Two of these, one above the other, carry the cutting deck of a mower and keep it level as it rises. 60,000 a year, from one tool.

Datum: the front pivot's axis, fixed to the frame. The rear pivot, on the deck, is 112 mm behind it. Both are steel pins of 6 mm, held in brackets whose inner faces are at least 58.7 apart. Plain bushes, 6 x 8 x 8, turn on the pins, one at each side. The link swings 21 degrees up and down.

A lifting yoke moves straight up and down 58 behind the datum. Its body is 21 across, and its two arms are 11 thick and span 48.8. From the arms, 6 mm pins stick out sideways and raise the upper link. The yoke also passes through the lower link without touching it. If the deck jams, the pins push up with 300 N in all. The two links lie 36 apart, and the middle of the cutting discs is 137 behind the rear pivot. Wet clippings everywhere.

The yoke moves straight while the link swings, so the distance from pivot to pin grows from 58 to 62 mm. The pins therefore run in slots, 6.2 mm high and 12.2 long. Between them a window of 49.2 x 34 lets the yoke through. The lower link has the same slots and leaves them empty, which keeps it to one tool.

Two side plates, 12 high and 4.2 thick, carry the load. They are weakest at the slots. There a jam bends the link by 300 × 58 × 54/112 = 8.4 N m, and the two plates see about 50 MPa. Each pin also bends the strip above its slot, 2.9 high and some 9 long: 150 × 9/8 = 170 N mm, or 29 MPa more. And a jam at the discs, behind the rear pivot, pulls the upper link with 300 × 58/112 × 137/36 = 590 N, another 12 MPa. That makes about 90 MPa, and moist PA6-GF30 breaks near 110, so the plates as drawn have too little in hand. Before the tool is cut, they must grow to 15 high at the slots, which brings the sum down to about 50 MPa. A thin web and two cross ribs hold the plates parallel and resist twist when the deck is pushed at one corner.

The ends grow to 13 mm eyes. Their seats are 7.94 mm, so the bushes press in and stay. At 58 mm overall the link clears the brackets. The mould parts at mid-height, with slides for seats and slots.

The model, in build123d:

```python
"""Deck link. Its origin is the pivot on the chassis."""

import math
from build123d import *

LINK_Y = 60
LINK_LENGTH = 112
LINK_HALF = 29
LINK_HIGH = 12
PIN = 6
LINK_BUSH = (6.04, 8, 8)
BUSH_SEAT = 7.94
LINK_EYE = 13
LIFT_Y = 2
YOKE_ARM = 24.4
UP = Vector(0, 0, 1)
RIGHT = Vector(1, 0, 0)
FAR = 600


def tan(degrees):
    return math.tan(math.radians(degrees))


def oblong(wide, long, r, x=0, y=0):
    return [(x + u * wide / 2, y + v * long / 2, r) for u, v in ((1, -1), (1, 1), (-1, 1), (-1, -1))]


def outline(corners, z=0, grow=0):
    """A closed wire through corners (x, y, radius), anticlockwise, moved outward by grow."""
    points, edges, ends = [Vector(c[0], c[1], z) for c in corners], [], []
    for k, point in enumerate(points):
        come, go = (point - points[k - 1]).normalized(), (points[(k + 1) % len(points)] - point).normalized()
        turn = math.atan2(come.cross(go).Z, come.dot(go))
        out = (come + go).cross(UP).normalized()
        corner = point + out * (grow / math.cos(turn / 2))
        radius = max(corners[k][2] + math.copysign(1, turn) * grow, 0.3) if len(corners[k]) > 2 else 0
        run = radius * abs(math.tan(turn / 2))
        ends.append((corner - come * run, corner + go * run))
        middle = corner - out * math.copysign(radius * (1 / math.cos(turn / 2) - 1), turn)
        edges.append([Edge.make_three_point_arc(ends[k][0], middle, ends[k][1])] if radius else [])
    return Wire([e for k, arc in enumerate(edges) for e in (*arc, Edge.make_line(ends[k][1], ends[(k + 1) % len(ends)][0]))])


def prism(corners, start, end, draft=0, grow=0, plane=Plane.XY):
    """An outline drawn from one height to another; it narrows on the way by the draft."""
    if not draft:
        return Solid.extrude(plane * Face(outline(corners, start, grow)), plane.z_dir * (end - start))
    return Solid.make_loft([plane * outline(corners, start, grow), plane * outline(corners, end, grow - tan(draft) * abs(end - start))], True)


def across(profile, start=-FAR, end=FAR):
    """A side view (y, z) drawn along x."""
    return prism(profile, start, end, plane=Plane.YZ)


def peg(at, d, length, draft=0, way=UP):
    """A round pin of diameter d at the given point; it narrows by the draft along its length, which may be negative."""
    plane = Plane(at, z_dir=way * math.copysign(1, length))
    if not draft:
        return Solid.make_cylinder(d / 2, abs(length), plane)
    return Solid.make_cone(d / 2, d / 2 - tan(draft) * abs(length), abs(length), plane)


def plate(corners, thick, draft=3):
    """A plate about z = 0, drafted to both sides."""
    return prism(corners, 0, thick / 2, draft) + prism(corners, 0, -thick / 2, draft)


half = LINK_HIGH / 2
with BuildPart() as link:
    side = across(oblong(LINK_LENGTH + LINK_HIGH, LINK_HIGH, half - 0.01, -LINK_LENGTH / 2))
    add([side & plate(oblong(4.2, 200, 0.5, x, -LINK_LENGTH / 2), 20, 1) for x in (LINK_HALF - 2.1, 2.1 - LINK_HALF)])
    add(prism(oblong(2 * LINK_HALF - 4, LINK_LENGTH - 16, 1, 0, -LINK_LENGTH / 2), -1.3, 1.3))
    add([plate(oblong(2 * LINK_HALF - 4, 2.6, 0.4, 0, y), LINK_HIGH - 2, 1.5) for y in (-9, 9 - LINK_LENGTH)])
    add([peg((s * LINK_HALF, y, 0), LINK_EYE, -s * LINK_BUSH[2], way=RIGHT) for s in (1, -1) for y in (0, -LINK_LENGTH)])
    # Window for the lift yoke, the slots of its pins, and the seats of the bushes
    add(prism(oblong(2 * YOKE_ARM + 0.4, 34, 3, 0, LIFT_Y - LINK_Y - 2), -2, 2), mode=Mode.SUBTRACT)
    with BuildSketch(Plane.YZ):
        with Locations((LIFT_Y - LINK_Y - 2, 0)):
            SlotCenterToCenter(6, PIN + 0.2)
    extrude(amount=40, both=True, mode=Mode.SUBTRACT)
    add([peg((-40, y, 0), BUSH_SEAT, 80, way=RIGHT) for y in (0, -LINK_LENGTH)], mode=Mode.SUBTRACT)

result = link.part
```
